We need the arm of a hand crank for a transfer switch: one a panel, 600 a year, used a few times in its life and stored inside the cabinet door.

The shaft asks for up to 10 N m, and the operator should not have to push with more than 120 N. Take the shaft's axis as the datum. There the arm joins a steel socket 30 mm in diameter. At the other end it carries a bought revolving grip, 25 mm in diameter and 80 mm long, with an M8 stud 8 mm long. The crank goes all the way round; a circle of 150 mm radius is free for arm and grip.

For storage, an M6 stud passes through the arm on the shaft's axis, and a wing nut holds the arm on it.

With 10 N m to turn and 120 N allowed, the grip must be at least 83 mm from the shaft. I put it at 100 mm, which brings the push down to 100 N and keeps the arm's end within 116 mm of the axis.

The arm is a flat bar with round ends, cut by laser from S355 plate, which can be welded to the socket. Its width of 32 mm gives the 30 mm socket a full seat. The thickness of 8 mm follows from the grip: its stud finds thread over its whole length in a tapped M8 hole.

Strength is no issue. At 120 N the bending moment by the shaft is 12 N m, and the section there, less the 7 mm hole for the storage stud, sees about 9 MPa in bending.

Zinc plating follows after the socket is welded on.

The model, in OpenSCAD:

```openscad
// Hand lever. The arm of a crank that turns the hand shaft. It goes all round, so it fits any way.

$fn = 96;

lever_l = 100;
lever_w = 32;
lever_t = 8;
lever_hole = 7;
eps = 0.01;

// Through holes in the lever, square to its face.
module holes(d, places) {
    for (p = places)
        translate([p[0], p[1], -eps])
            cylinder(d = d, h = lever_t + 2 * eps);
}

module lever() {
    difference() {
        linear_extrude(lever_t)
            hull() {
                translate([0, -lever_l]) circle(d = lever_w);
                circle(d = lever_w);
            }
        holes(lever_hole, [[0, 0]]);
        holes(8, [[0, -lever_l]]);  // tapped M8
    }
}

lever();
```
